One end of a mixer's tilting cradle needs a hollow pivot with the drive shaft running through it. Measure x along the tilt axis from the drum's centre.

- Cradle: a steel tube from x = 355 to 395, cross-bored 42.2 mm; the pivot is fixed in it.
- Fixed sleeve: 42 mm bore, x = 422 to 488, oiled. The pivot turns in it by hand and must locate the cradle endways within 1 mm in total.
- Shaft bearings: two 6202 (15 × 35 × 11), at x = 358 to 369 and 470 to 481. The outer one locates the shaft within 1 mm in total; the inner one must float.

Stay between x = 345 and 498. The sleeve carries 1,600 N with a full drum. Slurry and rain are about. Make 4,000 a year.

Both bearings are 35 mm outside, so one straight bore of 35.01 mm serves them and can be finished in one pass. That happens after the pivot is welded into the cradle, since welding distorts it. Two grooves for 35 mm circlips hold the outer bearing, and the inner one slides.

I turn the pivot from thick S355 tube, which welds well. A 42 mm end fits the cradle and stands 3 mm proud inside for a weld. A 45 mm shoulder stops against the sleeve, and a groove for a 42 mm circlip lies beyond it, so endplay is about 0.7 mm.

The journal is 41.6 mm, with 0.4 mm of play for oil and grit. Its wall is 3.3 mm. Even if the whole load sits at the sleeve's far end, 1,600 × 93 mm over 3,760 mm³ gives 40 MPa where the pivot leaves the cradle.

The model, in CadQuery:

```python
"""Drive pivot. One bore, finished after welding, takes both shaft bearings: the outer one lies between two circlips, the inner one floats"""

import cadquery as cq

DRIVE_X = 458
POST_D = 40
CRADLE_X = 375
CRADLE_D = 40
PIVOT_D = 42
JOURNAL_D = 41.6
SHOULDER_D = 45
SLEEVE_L = 66
SLEEVE_OUT = 6
PIVOT_X = CRADLE_X - CRADLE_D / 2 - 3
BRACKET_T = 4
UNIT_X = DRIVE_X + POST_D / 2 + BRACKET_T
PIVOT_GROOVE, PIVOT_GROOVE_W = 39.5, 1.85  # DIN 471 ring, 42
DRIVE_PLAY = 0.3
DRIVE_PIVOT_END = UNIT_X + SLEEVE_OUT + 6
SHAFT_BEARING = (15, 35, 11)  # 6202-2RS
PIVOT_SEAT = 35.01
SHAFT_BEARINGS_X = (PIVOT_X + 6, UNIT_X - 12)
BORE_GROOVE, BORE_GROOVE_W, SHAFT_PLAY = 37, 1.6, 0.15  # DIN 472 ring, 35, on each side of the outer bearing

SEAT_DEPTH = SHAFT_BEARING[2]
BORE_GROOVES = (SHAFT_BEARINGS_X[1] - SHAFT_PLAY - BORE_GROOVE_W, SHAFT_BEARINGS_X[1] + SEAT_DEPTH + SHAFT_PLAY)


def pivot_outline(sleeve_end, end, play):
    """The outside of a pivot, from the cradle's inner side to its tip; z is the distance from the drum's middle."""
    leg, sleeve, groove = CRADLE_X + CRADLE_D / 2, sleeve_end - SLEEVE_L - play, sleeve_end + play
    r, journal = PIVOT_D / 2, JOURNAL_D / 2
    return [(r - 1, PIVOT_X), (r, PIVOT_X + 1), (r, leg), (SHOULDER_D / 2, leg), (SHOULDER_D / 2, sleeve), (journal, sleeve), (journal, groove), (PIVOT_GROOVE / 2, groove),
            (PIVOT_GROOVE / 2, groove + PIVOT_GROOVE_W), (journal, groove + PIVOT_GROOVE_W), (journal, end - 1), (journal - 1, end)]


seat, end = PIVOT_SEAT / 2, DRIVE_PIVOT_END
pivot = (
    cq.Workplane("XZ")
    .polyline(pivot_outline(UNIT_X + SLEEVE_OUT, end, DRIVE_PLAY) + [(seat + 0.5, end), (seat, end - 1), (seat, PIVOT_X + 1), (seat + 0.5, PIVOT_X)])
    .close()
    .revolve(360, (0, 0, 0), (0, 1, 0))
)
for x in BORE_GROOVES:
    pivot = pivot.cut(cq.Workplane("XY", origin=(0, 0, x)).circle(BORE_GROOVE / 2).extrude(BORE_GROOVE_W))

result = pivot
```
